In a four-pole changeover relay, each moving contact sits near the end of a bronze leaf, 2.4 mm wide and 0.16 mm thick with a 1 mm hole, and switches 3 A at 250 V AC between two fixed contacts. The fixed faces are 1.41 mm apart, and when it rests on one it must leave 0.35 mm open to the other. It is pressed with only 0.11 N on the break side and 0.14 N on the make side, and tilts by a few degrees as the leaf swings; a year's relays take 1,200,000, for a cabinet at -10 to 50 °C.

A force of 0.11 N is too light to break through a poor surface, so both faces are fine silver, which conducts best and keeps a low contact resistance. Both are one solid piece, riveted to the leaf, which carries the current to or from whichever face is closed.

The open gap sets the thickness: 1.41 - 0.35 = 1.06 mm. Less the 0.16 mm leaf, that gives two heads of 0.45 mm. Each is 2 mm across, which leaves 0.2 mm of leaf at either side, and domed by 0.1 mm so that it touches near its middle and not on its rim when the leaf tilts.

Silver is soft enough to head cold from wire, with hardly any waste. The first head is formed beforehand; the tail goes through the leaf, and riveting swells it to fill the 1 mm hole and coins the second face. The finished piece holds about 2.6 mm³, or 0.028 g of silver.

The part in FreeCAD (millimetres):

```python
"""Moving contact. Its second face is coined from the tail, through the leaf."""

import FreeCAD as App
import Part
from FreeCAD import Vector

CONTACT_D = 2
CONTACT_H = 0.45
DOME_H = 0.1
SHANK_D = 1
LEAF_T = 0.16


def contact_head():
    dome_r = ((CONTACT_D / 2) ** 2 + DOME_H ** 2) / (2 * DOME_H)
    blank = Part.makeCylinder(CONTACT_D / 2, CONTACT_H)
    dome = Part.makeSphere(dome_r, Vector(0, 0, CONTACT_H - dome_r))
    return blank.common(dome)


head = contact_head()
tail = head.mirror(Vector(0, 0, 0), Vector(0, 0, 1))
shank = Part.makeCylinder(SHANK_D / 2, LEAF_T, Vector(0, 0, -LEAF_T / 2))
contact = shank.multiFuse([
    head.translated(Vector(0, 0, LEAF_T / 2)),
    tail.translated(Vector(0, 0, -LEAF_T / 2)),
]).removeSplitter()

result = contact
Part.show(result)
```
